Design the swinging contact arm of a small circuit breaker rated up to 32 A. It hangs on a rocker that opens and closes it. Datum: the rocker's shaft, with the contacts just touching.

- Shaft 3 mm at (0, 0). The rocker also has a 3 mm pin at (3, 11.5), on which the arm hangs.
- The fixed contact's face is at x = -3, from y = -20 to -16. The arm should touch its lower half, not its upper edge.
- The rocker turns 15° to open. To close, it turns about 7° past first touch, and the arm must give way.
- A spring of 4.4 outside and 3.2 inside diameter pushes toward -x with up to 18 N. With the contacts open, its seat is at (1, 6).
- A push pin strikes the arm toward +x at y = -7.5.
- A copper braid is welded to the flat side at y = -15.
- Room across the arm: 2.2 mm.
- 132,000 a year.

At 132,000 a year the arm should come off a press in one blow, so it is a flat blank of 2 mm copper, silver-plated for the contact.

The arm must follow the rocker when opening, yet give way after touching. It pivots on the pin through a close hole of 3.1. Round the shaft its hole is 4.6, or 1.6 oversize. That play, 11.9 mm from the pin, allows 7.7° of swing. With the contacts open, the hole's edge rests on the shaft and the arm moves with the rocker. One spring, seated between pin and shaft, can then both press the contact and throw it open.

The seat is 5.4 wide with a 2 mm pip that centres the spring. It is cut at 15°, so it stands square to the spring when open.

Current flows only from the nose to the braid. At the top of the nose's flat face the section is 3.9 x 2 = 7.8 mm², or 4.1 A/mm² at 32 A. Above the nose the arm slopes back by 0.6 mm, clear of the fixed contact's upper edge.

The part in FreeCAD (millimetres):

```python
"""Branch moving contact."""

import math
import FreeCAD as App
import Part
from FreeCAD import Vector

PLAY = 0.1
SHAFT_D = 3
OPEN_ANGLE = 15
CONTACT_TOP = 1.5
PIN = (3, 11.5)
CONTACT_FACE, CONTACT_Y, CONTACT_END, CONTACT_TAPER, CONTACT_WAIST = -3, -18, -20.5, (2, 3.5), -8
CONTACT_HIP, CONTACT_FRONT, CONTACT_EYES = (2.8, -1), ((0.4, 12.8), (-4, 1.2), (-4, -1.5), (CONTACT_FACE, -5)), (6.4, 7.9)
CONTACT_CRANK, CONTACT_CRANK_Y = 0.6, -14.5  # behind its nose the arm stands off the fixed contact's upper edge
SPRING_SEAT = (1, 6)
SEAT_W = 5.4
SEAT_PIP = 2
LOST_MOTION = 1.6


def polar(radius, angle):
    return (radius * math.cos(math.radians(angle)), radius * math.sin(math.radians(angle)))


def heading(start, end):
    return math.degrees(math.atan2(end[1] - start[1], end[0] - start[0]))


def turned(point, angle):
    return polar(math.hypot(*point), heading((0, 0), point) + angle)


pin_d = 3
contact_t, contact_back = 2, 1.5


def disc(centre, diameter):
    return Part.makeCylinder(diameter / 2, contact_t, Vector(*centre, CONTACT_TOP - contact_t))


seat = [turned((SPRING_SEAT[0], SPRING_SEAT[1] + y), -OPEN_ANGLE) for y in (-SEAT_W / 2, 0, SEAT_W / 2)]
eye = polar(LOST_MOTION / 2, heading((0, 0), PIN) + 90)
outline = [
    (CONTACT_FACE, CONTACT_END), (contact_back - CONTACT_TAPER[0], CONTACT_END), (contact_back, CONTACT_END + CONTACT_TAPER[1]),
    (contact_back + CONTACT_CRANK, CONTACT_CRANK_Y), (contact_back, CONTACT_WAIST), CONTACT_HIP, seat[0], seat[2], PIN, *CONTACT_FRONT,
    (CONTACT_FACE, CONTACT_WAIST), (CONTACT_FACE + CONTACT_CRANK, CONTACT_CRANK_Y), (CONTACT_FACE, CONTACT_Y),
]
points = [Vector(x, y, CONTACT_TOP - contact_t) for x, y in outline]
contact = Part.Face(Part.makePolygon(points + points[:1])).extrude(Vector(0, 0, contact_t))
contact = contact.multiFuse([disc(PIN, CONTACT_EYES[0]), disc(eye, CONTACT_EYES[1]), disc(seat[1], SEAT_PIP)]).removeSplitter()
contact = contact.cut([disc(PIN, pin_d + PLAY), disc(eye, SHAFT_D + LOST_MOTION)])

result = contact.removeSplitter()
Part.show(result)
```
